In a measuring eyepiece, a drum turned by the fingers drives a fine M4 screw. A guide is needed between drum and housing, so that side pressure from the hand hardly tilts the screw in its nut.

- Housing: aluminium, bore Ø26, 13 mm deep from its mouth. An encoder lies at the bottom, so no grease may be used.
- Drum: aluminium. Its skirt reaches into the bore and is Ø22.06 over the last 4 mm, then Ø25.6. The guide sits on the Ø22.06 end and turns with it.
- Motion: the skirt's end travels between 4 and 12.5 mm from the mouth while the drum turns. The guide must stay wholly inside the bore.
- Load: a finger pushes sideways with 10 N, about 50 mm from the screw's nut. The guide is about 30 mm from the nut and so takes 10 x 50/30 = 17 N.
- Fit: free turning, with at most 0.08 mm of play in diameter once assembled.
- Quantity: 120 a year, for rooms of changing humidity.

The guide is a plain ring of acetal, which slides dry on aluminium; the bare skirt would rub metal on metal. Nylon would be a risk here: growing by 0.5% in damp air, it would add 0.13 mm to the diameter and jam.

The bore is Ø22, so the ring is pressed on with 0.06 mm of interference and needs no other fixing. The stretch is 0.06/22 = 0.27%, which acetal bears easily.

Pressing also swells the outside, by about 0.055 mm. The ring is therefore made Ø25.9, 0.1 mm under the housing's bore, and about 0.045 mm of play remains. It then stands almost 0.2 mm proud of the Ø25.6 skirt and makes the contact in its place.

The length of 4 mm fills the seat. With the drum fully out, the ring ends level with the housing's mouth, still wholly inside the bore. The pressure is only 17/(25.9 x 4) = 0.16 N/mm². At this quantity the ring is turned from bar.

The model, in CadQuery:

```python
"""Drum guide."""

import cadquery as cq

PLAY = 0.05  # running fits, taken off the shaft

DRUM_WAY_D = 26
DRUM_GUIDE_D = 22
DRUM_GUIDE_L = 4
outer = DRUM_WAY_D - 2 * PLAY
inner = DRUM_GUIDE_D
length = DRUM_GUIDE_L

result = cq.Workplane("XY").circle(outer / 2).circle(inner / 2).extrude(length)
```
